Dust on a code disc spoils a motor's angle reading, so the space round the disc has to be closed, and the same piece must hold the light source in line. With the underside of a 45 mm round circuit board as the datum, a 44 mm round housing has its face 9.1 mm below, and a 30 mm disc spins with its upper face 5.6 mm below. Four M2 screws at radius 19, on the diagonals, run through board and piece into the housing. The light source hangs from the board 12 mm off the axis: a can 4.7 across with a 5.4 flange, its tip 5.1 mm down. An eight-pole connector, 5.5 × 3.4, passes 18 mm off the axis on the same side. Opposite, board and housing each have a notch from radius 21.2 outward, about 2 mm wide, for a key. It runs at 90 °C; 60,000 a year.

One moulding can be wall, spacer and lamp holder at once, and this volume suits a mould. PBT with 30% glass stays stiff at 90 °C and keeps the light source in place.

The wall is 46.8 mm across outside and 1 to 1.35 mm thick. Its skirt runs 1.5 mm past the housing's face, so dust has no straight way in. A rim 1 mm high centres the board with 0.1 mm to spare.

Four bosses, 5.4 mm across and 9.1 high, carry the screws and set the board's distance. They stand about 1.3 mm outside the disc. An arm 1.6 mm thick reaches in under the board and ends in a tube bored 4.8 mm for the can, with a step for its flange. The tube stops 1 mm from the disc. A window of 6.4 × 4.2 lets the connector through.

A single rib, 2 mm wide, fits both notches, so ring and board go on one way only.

The model, in build123d:

```python
"""Dust ring. Its z = 0 is the face under the main board; skirt, bosses and the emitter's tube point to -z."""

import math
from build123d import *

DRAFT = 1
TRACK_R = 12
HEADER_R = 18
HEADER_WINDOW = (6.4, 4.2)
RING_D, RING_BORE, RING_H, RING_SKIRT = 46.8, 44.1, 9.1, 1.5  # dust ring
RING_RIM_H, KEY_W, KEY_R, KEY_PLAY = 1, 2, 21.2, 0.1  # its rim centres the main board; one rib keys it to that board and to the housing
RING_BOSS_D, ARM_W, ARM_T, LED_TUBE_D, LED_TUBE_L = 5.4, 10, 1.6, 7.4, 4.6
LED_D = 4.7
LED_FLANGE_D = 5.4
LED_FLANGE_T = 0.4
LED_STANDOFF = 0.4
MAIN_BOARD_D = 45
BOARD_SCREW_R = 19
BOARD_HOLE = 2.2
HIGH = (Align.CENTER, Align.CENTER, Align.MAX)


def polar(r, angle):
    return r * math.cos(math.radians(angle)), r * math.sin(math.radians(angle))


def lean(height, angle):
    return height * math.tan(math.radians(angle))


def pinwheel(x, y):
    return [(x, y), (-y, x), (-x, -y), (y, -x)]


BOARD_SCREWS = pinwheel(*polar(BOARD_SCREW_R, 45))


def half_section(points):
    """A closed outline of (radius, z) points, to be revolved about z; a third number rounds that corner."""
    with BuildSketch(Plane.XZ) as section:
        Polygon(*[p[:2] for p in points], align=None)
        for r, z, corner in (p for p in points if len(p) > 2):
            fillet(section.vertices().sort_by_distance((r, z, 0))[0], corner)
    return section.sketch


height, wall, rim = RING_H + RING_SKIRT, RING_BORE / 2 + 0.5, MAIN_BOARD_D / 2 + KEY_PLAY
with BuildPart() as ring:
    revolve(half_section([(RING_BORE / 2, 0), (rim, 0), (rim, RING_RIM_H - 0.3), (rim + 0.3, RING_RIM_H), (RING_D / 2, RING_RIM_H), (RING_D / 2, 0),
                          (RING_D / 2 - lean(height, DRAFT), -height), (RING_BORE / 2 + lean(height, DRAFT), -height)]), Axis.Z)
    with BuildSketch() as key:
        with Locations((0, KEY_R)):
            RectangleRounded(KEY_W, rim + 0.3 - KEY_R, 0.5, align=(Align.CENTER, Align.MIN))
    extrude(key.sketch, amount=-height, taper=DRAFT)
    extrude(key.sketch, amount=RING_RIM_H)
    with BuildSketch():
        with PolarLocations(BOARD_SCREW_R, 4, 45):
            Circle(RING_BOSS_D / 2)
            Rectangle(wall - BOARD_SCREW_R, 3.6, align=(Align.MIN, Align.CENTER))
    extrude(amount=-RING_H, taper=DRAFT)
    with BuildSketch():  # the emitter's arm
        with Locations((0, -TRACK_R + LED_TUBE_D / 2 + 0.5)):
            RectangleRounded(ARM_W, RING_D / 2, 2, align=(Align.CENTER, Align.MAX))
        Circle(wall, mode=Mode.INTERSECT)
    extrude(amount=-ARM_T, taper=DRAFT)
    with Locations((0, -TRACK_R)):
        Cone(LED_TUBE_D / 2 - lean(LED_TUBE_L, 4), LED_TUBE_D / 2, LED_TUBE_L, align=HIGH)
        CounterBoreHole(LED_D / 2 + 0.05, LED_FLANGE_D / 2 + 0.1, LED_STANDOFF + LED_FLANGE_T)
    with BuildSketch():
        with Locations((0, -HEADER_R)):
            RectangleRounded(*HEADER_WINDOW, 0.5)
    extrude(amount=-ARM_T, taper=DRAFT, mode=Mode.SUBTRACT)
    with Locations(*BOARD_SCREWS):
        Cone(BOARD_HOLE / 2 + lean(RING_H, DRAFT), BOARD_HOLE / 2, RING_H, align=HIGH, mode=Mode.SUBTRACT)

result = ring.part
```
